People will spill water when they fill the tank of this window cleaning robot, and it must not run down into the electronics. We need a seal between the tank's lid and the underside of the deck above it, which lie 1 mm apart. A raised pad on the lid passes up through the deck. Its corners are at (63, -69.4), (106, -84.5), (106, -101.3) and (63, -101.3) mm from the robot's centre, with radii of 2.5, 1.5, 4 and 4 mm. The deck's opening is 0.15 mm larger all round. The lid's flat rim ends at x = 109.5 and, near the first corner, at y = -67. The tank is screwed down before the deck closes over it, so the seal has to stay on the lid by itself and push back only lightly. 50,000 a year.

A soft ring with a flat outline is cheapest cut from sheet, so this is closed-cell foam on a steel-rule die. Closed cells don't soak up the spilt water.

The foam is 1.5 mm thick and the gap is 1 mm, so it is squeezed by a third. That takes up small height errors of deck and tank without bending the deck.

The inner edge follows the pad with 0.15 mm of clearance, level with the edge of the deck's opening, so the foam starts to seal where the water enters. The ring is 3 mm wide. On the side of high x it reaches x = 109.15, just inside the lid's edge at 109.5; a 4 mm ring would hang over. Glue on its lower face holds it to the lid during assembly.

The model, in build123d:

```python
"""Small tank gasket."""

from build123d import *

GAP = 0.15
LONG_WINDOW_AT, LONG_WINDOW = (7.5, 94.3), (108, 20)
SMALL_WINDOW = [(63, -69.4, 2.5), (106, -84.5, 1.5), (106, -101.3, 4), (63, -101.3, 4)]  # x, y, corner radius
DECK_GASKET_W, DECK_GASKET_T = 3, 1.5  # foam round each tank's window keeps spilt water out of the body
SUB = Mode.SUBTRACT


def window(tank, grow=0):
    """The part of a tank that shows through the deck."""
    with BuildSketch() as plan:
        if tank == "long":
            with Locations(LONG_WINDOW_AT):
                SlotOverall(*LONG_WINDOW)
        else:
            Polygon(*[corner[:2] for corner in SMALL_WINDOW], align=None)
            if grow < 0:
                offset(amount=grow, kind=Kind.INTERSECTION)
            for x, y, r in SMALL_WINDOW:
                fillet(plan.vertices().sort_by_distance((x, y))[0], max(r + min(grow, 0), 0.6))
        if grow > 0 or grow and tank == "long":
            offset(amount=grow)
    return plan.sketch


name = "small"

with BuildPart() as gasket:
    with BuildSketch():
        add(window(name, GAP + DECK_GASKET_W))
        add(window(name, GAP), mode=SUB)
    extrude(amount=DECK_GASKET_T)

result = gasket.part
```
